Two of these, 40 mm apart, tie an upright bar to the deck of an indoor rover, so 1,000 are needed each year. The bar is 10 mm thick and carries the steering rail. Take the datum where the bar's front face meets the deck: the bar has an M4 thread 13 mm up, and a fixed plate lies 20 mm above the deck. The deck is 3 mm thick and free in front of the bar. Steering can twist the bar with 10 N m about the vertical, which is 250 N forward or back on each bracket if nothing else helps.

A short piece of extruded angle does this with two saw cuts and two drilled holes, cheaper than bending sheet 1,000 times.

The legs are 4 mm thick and the piece is 20 mm wide. At the corner, 250 N x 13 mm over 20 x 4²/6 mm³ gives 61 MPa, well within 6063-T6. The upright leg is trimmed to 19 mm, which leaves 1 mm under the plate above.

The foot is 20 mm long, with its hole 13.5 mm from the bar. An M4 screw comes up through the deck there into a lock nut, and its end stands level with the head of the screw that holds the bar. At 13.5 mm the two miss each other by about 3.5 mm. Both holes are 4.5 mm, so the bracket can settle flat on deck and bar before it is tightened. The bar's screw is tightened first, with bar and bracket standing on a flat face, because 3.5 mm leaves no room for a hex key once the deck screw is in.

The model, in CadQuery:

```python
"""Angle bracket."""

import cadquery as cq

CLEAR = {3: 3.4, 4: 4.5, 5: 5.5, 6: 6.6}  # clearance holes, ISO 273 medium
ANGLE = 20
ANGLE_H = 19
ANGLE_T = 4
ANGLE_W = 20
ANGLE_FOOT_HOLE, ANGLE_BACK_HOLE = 13.5, 13

bracket = (
    cq.Workplane("YZ")
    .polyline(
        [
            (0, 0),
            (-ANGLE, 0),
            (-ANGLE, ANGLE_T),
            (-ANGLE_T, ANGLE_T),
            (-ANGLE_T, ANGLE_H),
            (0, ANGLE_H),
        ]
    )
    .close()
    .extrude(ANGLE_W / 2, both=True)
)
foot_hole = (
    cq.Workplane("XY")
    .center(0, -ANGLE_FOOT_HOLE)
    .circle(CLEAR[4] / 2)
    .extrude(ANGLE_T, both=True)
)
back_hole = (
    cq.Workplane("XZ")
    .center(0, ANGLE_BACK_HOLE)
    .circle(CLEAR[4] / 2)
    .extrude(ANGLE_T, both=True)
)

result = bracket.cut(foot_hole).cut(back_hole)
```
